Under each motor's mount on a spraying drone is a controller that loses about 45 W in hover. Your part carries its board, cools it, and closes its housing from below. Keep the metal under 100 °C in 45 °C air; the rotor's wash gives about 7 m/s.

Datum: the motor's axis and the housing's lower rim; x outward along the arm, z up. The rim runs from x -193 to -34, 62 wide outside and 57.4 inside. M4 threads are at x -178 and -82, y ±36. A 1.5 mm foam gasket on the rim must close to 1 mm.

The board is 149 × 54 × 1.6, centred at x -113.5, its upper face level with the rim. Four M3 screws hold it at x -183 and -47.5, y ±23. The hot transistors fill an area on its underside 40 mm along x and 37 mm along y, centred at x -61, y 0, and need a bed 2.4 mm under the board for gap filler.

Outboard of x -67 a shell leaves a slot 64 wide. Rain and spray reach it. Annual need is 120,000.

One casting can be tray, cooler and lid, which saves joints in the heat's path. A380 die casting suits the volume, with 3° of draft on the main walls.

The tray has the rim's outline, 159 × 62 mm, and a 2.5 mm floor. A pedestal rises 1.5 mm under the transistors, so the filler is 2.4 mm thick there and other components keep 3.9 mm. Four bosses carry the board. The two outboard ones would stand only 0.25 mm from the pedestal, too narrow a gap for the die's steel, so a strip 9 mm wide joins them to it at the pedestal's height. Beside these two bosses the board therefore has 2.4 mm under it, too. Blocks under the floor give their M3 threads depth.

Seven fins, 16 mm high and 9 mm apart, run along the arm. They are 3.2 mm thick at the root and 1.6 mm at the tip. Thinner fins, 8 mm high, would offer about 0.025 m² with the floor. At 40 W/m²K the mean rise would be 45 / (40 × 0.025) = 45 K. But the heat enters 112 to 152 mm from the inboard end, and A380 conducts only about 96 W/mK. The casting's section would be about 290 mm², and it would shed 40 × 0.025 / 0.159 = 6.3 W/K per metre of length, so the rise would fade along the arm at √(6.3 / (96 × 0.00029)) = 15 per metre. At the outboard end it would be 45 / (6.3 × 0.04) × (sinh(15 × 0.152) - sinh(15 × 0.112)) / sinh(15 × 0.159) = 75 K.

The metal there would reach about 120 °C on the hottest day, 20 K too much. The 16 mm fins give 0.040 m² and a section of 440 mm². With these the same sum gives 47 K, so the metal reaches 92 °C. The housing shades the fins from the wash, and at 30 W/m²K the metal would still pass 100 °C, so this must be tested.

Ears carry the M4 screws outside the seal. Pads 1 mm high on them stop against the housing and set the gasket's squeeze.

The model, in CadQuery:

```python
"""Heat sink. The origin is on the motor's axis, 38 mm above the housing's lower rim."""

from math import radians, tan
import cadquery as cq

PITCH = {3: 0.5, 4: 0.7, 5: 0.8, 6: 1, 8: 1.25, 10: 1, 20: 1.5, 24: 1.5, 26: 1.5, 42: 1.5}      # ISO metric, fine from M10 up
CLEAR = {3: 3.4, 4: 4.5, 5: 5.5, 6: 6.6}
TAP_RUN_OUT = 3.6
PCB = 1.6
FOAM_FITTED = 2
MOUNT_END = -193
MOUNT_WEB = -34
MOUNT_W = 62
MOUNT_RIM = -38
SINK_SCREWS = [(x, y) for x in (-178, -82) for y in (-36, 36)]
ESC_X = -113.5
ESC_HOLES = [(x, y) for x in (-69.5, 66) for y in (-23, 23)]
BRIDGE_X = 52.5
BRIDGE_BED = 40
PEDESTAL = 1.5
SINK_RIM, SINK_EAR = MOUNT_RIM - FOAM_FITTED / 2, 3.5
SINK_FLOOR = -43.5


def pad(w, l, r=0, z=0, at=(0, 0)):
    """Rectangle with corners of radius r, at height z."""
    sketch = cq.Sketch().rect(w, l)
    if r:
        sketch = sketch.vertices().fillet(r)
    return sketch.moved(cq.Location(cq.Vector(at[0], at[1], z)))


def drafted(w, l, r, z0, z1, draft, at):
    """Blocks that narrow by the draft from z0 to z1."""
    less = 2 * abs(z1 - z0) * tan(radians(draft))
    block = cq.Workplane().placeSketch(pad(w, l, r, z0), pad(w - less, l - less, r, z1)).loft(ruled=True).val()
    return cq.Workplane().pushPoints(at).eachpoint(lambda loc: block.moved(loc))


def cone(d, z0, z1, draft, at):
    """Bosses or cored holes that narrow by the draft from z0 to z1."""
    height = abs(z1 - z0)
    boss = cq.Solid.makeCone(
        d / 2, d / 2 - height * tan(radians(draft)), height,
        cq.Vector(0, 0, z0), cq.Vector(0, 0, 1 if z1 > z0 else -1),
    )
    return cq.Workplane().pushPoints(at).eachpoint(lambda loc: boss.moved(loc))


MOUNT_L = MOUNT_WEB - MOUNT_END


def heat_sink_casting():
    """It carries the speed controller, whose transistors lie over the pedestal; the pads on its ears set the gasket's squeeze."""
    floor, bosses = SINK_FLOOR - 2.5, [(ESC_X + x, y) for x, y in ESC_HOLES]
    sink = (
        drafted(MOUNT_L, MOUNT_W, 3, SINK_RIM, floor, 3, [(ESC_X, 0)])
        .union(drafted(11, 83, 4.5, SINK_RIM, SINK_RIM - SINK_EAR, 3, [(x, 0) for x, _ in SINK_SCREWS[::2]]))
        .union(cone(9, SINK_RIM, MOUNT_RIM, 3, SINK_SCREWS))
    )
    for y in range(-27, 28, 9):
        fin = (
            cq.Workplane()
            .placeSketch(pad(MOUNT_L - 6, 3.2, 0, floor, (ESC_X, y)), pad(MOUNT_L - 22, 1.6, 0, floor - 16, (ESC_X + 7, y)))
            .loft(ruled=True)
        )
        sink = sink.union(fin)
    return (
        sink
        .union(drafted(8.6, 9, 0, floor, floor - 5, 2, bosses))
        .cut(drafted(MOUNT_L - 6, MOUNT_W - 5, 2, SINK_RIM, SINK_FLOOR, 3, [(ESC_X, 0)]))
        .union(drafted(BRIDGE_BED + 1, BRIDGE_BED - 2, 2, SINK_FLOOR, SINK_FLOOR + PEDESTAL, 3, [(ESC_X + BRIDGE_X, 0)]))
        .union(drafted(9, 48, 0, SINK_FLOOR, SINK_FLOOR + PEDESTAL, 3, [(bosses[-1][0], 0)]))       # fills the gaps to the outboard bosses, too narrow for the die's steel
        .union(cone(7.5, SINK_FLOOR, MOUNT_RIM - PCB, 3, bosses))
        .cut(cone(CLEAR[4] + 0.5, MOUNT_RIM, SINK_RIM - SINK_EAR, 3, SINK_SCREWS))
    )


SINK_HOLES = [(ESC_X + x, y) for x, y in ESC_HOLES]

result = (
    heat_sink_casting()
    .copyWorkplane(cq.Workplane("XY", origin=(0, 0, MOUNT_RIM - PCB)))
    .pushPoints(SINK_HOLES)
    .hole(3, 6.5)
    .pushPoints(SINK_HOLES)
    .hole(3 - PITCH[3], 6.5 + TAP_RUN_OUT * PITCH[3])
)
```
